- Protects thick battery leads where they cross an aluminium shelf above a robot's batteries. A chafed lead there would short a 24 V supply that is fused only at 200 A.
- Datum: x forward from the middle axle, y from the centreline.
- Shelf: 4 mm thick, y ±185. Its window for the battery posts runs from x −20 to 40, y ±112, with 8 mm corners.
- Posts: 20 mm across, at x 0, y ±27.5 and ±83.5. They stand through the window and must stay free for spanners.
- Shelf screws at x −46 have heads 10.5 mm across. A motor driver begins at x 100.
- Solid tyres shake everything; the leads move a little.
- 10 a year.

Two places can cut a lead: the shelf's surface, where it rubs, and the window's sharp edge, where it bends down. One sheet covers both.

It is 2 mm EPDM rubber, which insulates, takes rubbing and lies flat once glued. At this thickness it is cut from sheet with no mould.

The sheet reaches from x −36 to 95 and y ±180. That covers the whole area round the posts, yet clears the screw heads by almost 5 mm and the motor driver by 5 mm, so both can be removed without peeling it off.

Its window is 3 mm smaller than the shelf's on every side. The rubber therefore overhangs the metal edge, and a lead that sags into the window meets rubber first. The opening is still 54 by 218 mm, which leaves at least 7 mm round each post.

CAD program (CadQuery, mm):

```python
"""Post guard. Covers the shelf under the battery leads, and overhangs its window's edge."""

import cadquery as cq

BULKHEADS_X = (-46, 520)
POST_X = 0
POST_WINDOW = (POST_X - 20, POST_X + 40, 112)
GUARD_T = 2
SHELF_HALF = 185
DRIVER = (100, 250, -180, -60, 45)


def oblong(u0, u1, v0, v1, radius, height):
    """A plate on the XY plane, with its upright edges rounded."""
    return (
        cq.Workplane("XY")
        .center((u0 + u1) / 2, (v0 + v1) / 2)
        .rect(u1 - u0, v1 - v0)
        .extrude(height)
        .edges("|Z")
        .fillet(radius)
    )


def post_window(more=0):
    back, front, half = POST_WINDOW
    return oblong(back - more, front + more, -half - more, half + more, 8 + more, GUARD_T)


guard = oblong(BULKHEADS_X[0] + 10, DRIVER[0] - 5, 5 - SHELF_HALF, SHELF_HALF - 5, 6, GUARD_T)
guard = guard.cut(post_window(-3))

result = guard
```
